The middle of a quadcopter's body is two plates 32 mm apart with open sides, and it twists when the rotors pull unequally. This part closes one side and ties the front and rear arm clamps together.

- The waist's edge is straight, at x = 42 mm from the centreline, and runs into the line of the clamps' faces with a radius of 18 mm.
- Fore and aft of it, the clamps' flat side faces splay outward at 47.5° to that edge.
- Each face has two M2.5 tapped holes, centred at x = 50.4, y = ±39.3 mm, 13 mm apart in height about the bay's middle.
- A hard landing on one corner puts 270 N of vertical shear into it, from clamp to clamp.
- It must bear on the clamps alone and not touch the plates.
- The same part should fit left and right.
- 20,000 a year.

A strip with two bends does all of this, and at 20,000 a year a progressive die pays. I use 3 mm aluminium 5052-H32, which bends well, anodised afterwards.

The strip is 31 mm high, so it clears each plate by 0.5 mm, and it stands 0.3 mm off the waist's edge. Both ends turn out by 47.5° to lie on the clamps. The bends have a 15 mm inside radius, far more than this sheet needs.

Shear of 270 N with the holes 39.3 mm from the middle gives an end moment of 10.6 N m. On two screws 13 mm apart that is about 830 N each with the direct shear, or 111 MPa of bearing on 2.5 x 3 mm, inside the sheet's yield strength of about 190. The strip itself bends at 22 MPa.

The turned-out ends are the weak spot, and they set the sheet's thickness. The shear passes 23 mm from their line and twists each by about 6.2 N m. In a section of 31 x 2 mm that is over 150 MPa of shear, and this sheet yields in shear at about 110: a hard landing would leave the bends twisted. At 3 mm it is about 70 MPa.

The 2.9 mm holes lie near the bends, so they are drilled after forming. The part is symmetrical and fits either side. Its corners are rounded 2 mm.

The part in FreeCAD (millimetres):

```python
"""Side cover. x and y start at the body's centre, z at the bottom plate's underside: the bay's middle is at z = 19."""

from math import cos, radians, sin, tan
import FreeCAD as App
import Part
from FreeCAD import Vector

MOTOR_XY = 290
ARM_ANGLE = 42.5
PLATE = 3
BAY = 32
AXIS_Z = PLATE + BAY / 2
CLEAR = {2: 2.4, 2.5: 2.9, 3: 3.4, 4: 4.5, 5: 5.5}
ROOT_X = -332
ROOT_W = 46
SIDE_SCREW_X = -14
SIDE_SCREW_Z = 6.5
WAIST, WAIST_R = 42, 18
SIDE_WALL, SIDE_END_X, SIDE_H, SIDE_PLAY, SIDE_CORNER = 3, -340, BAY - 1, 0.3, 2  # the side covers are the waist's shear webs, and bear on the clamps alone
SIDE_BEND = 90 - ARM_ANGLE
SIDES = (-1, 1)


def on_arm(x, y, corner=(1, 1)):
    c, s = cos(radians(ARM_ANGLE)), sin(radians(ARM_ANGLE))
    return corner[0] * (MOTOR_XY + x * c - y * s), corner[1] * (MOTOR_XY + x * s + y * c)


WAIST_Y = on_arm((WAIST - on_arm(0, -ROOT_W / 2)[0]) / cos(radians(ARM_ANGLE)), -ROOT_W / 2)[1]
SIDE_KNEE = (WAIST + SIDE_PLAY, WAIST_Y + SIDE_PLAY * tan(radians(ARM_ANGLE)))


def outline(corners):
    """A polygon of (x, y) or (x, y, corner radius)."""
    points = [Vector(c[0], c[1], 0) for c in corners]
    bends = []
    for i, p in enumerate(points):
        if len(corners[i]) < 3:
            bends.append([p])
            continue
        r = corners[i][2]
        a = (points[i - 1] - p).normalize()
        b = (points[(i + 1) % len(points)] - p).normalize()
        half_angle = a.getAngle(b) / 2
        reach = r / tan(half_angle)
        middle = p + (a + b).normalize() * (r / sin(half_angle) - r)
        bends.append([p + a * reach, middle, p + b * reach])
    edges = []
    for i, bend in enumerate(bends):
        edges.append(Part.LineSegment(bends[i - 1][-1], bend[0]).toShape())
        if len(bend) == 3:
            edges.append(Part.Arc(*bend).toShape())
    return Part.Face(Part.Wire(edges))


def side_screw_places(corner):
    """The two screws that hold a side cover to one root clamp."""
    at = Vector(*on_arm(ROOT_X + SIDE_SCREW_X, -ROOT_W / 2 - SIDE_WALL, corner), 0)
    out = Vector(*on_arm(0, 0, corner), 0) - Vector(*on_arm(0, 1, corner), 0)
    return [(at + Vector(0, 0, AXIS_Z + side * SIDE_SCREW_Z), out) for side in SIDES]


x, y = SIDE_KNEE
inner = [(x, y, WAIST_R), on_arm(SIDE_END_X, -ROOT_W / 2)]
outer = [on_arm(SIDE_END_X, -ROOT_W / 2 - SIDE_WALL), (x + SIDE_WALL, y - SIDE_WALL * tan(radians(SIDE_BEND / 2)), WAIST_R - SIDE_WALL)]
half = inner + outer
profile = outline(half + [(c[0], -c[1], *c[2:]) for c in reversed(half)])
cover = profile.translated(Vector(0, 0, AXIS_Z - SIDE_H / 2)).extrude(Vector(0, 0, SIDE_H))
cover = cover.makeFillet(SIDE_CORNER, [e for e in cover.Edges if abs(e.Length - SIDE_WALL) < 0.01])
holes = [
    Part.makeCylinder(CLEAR[2.5] / 2, 2 * SIDE_WALL, at + out, out * -1)
    for at, out in side_screw_places((1, -1)) + side_screw_places((1, 1))
]

result = cover.cut(holes)
Part.show(result)
```
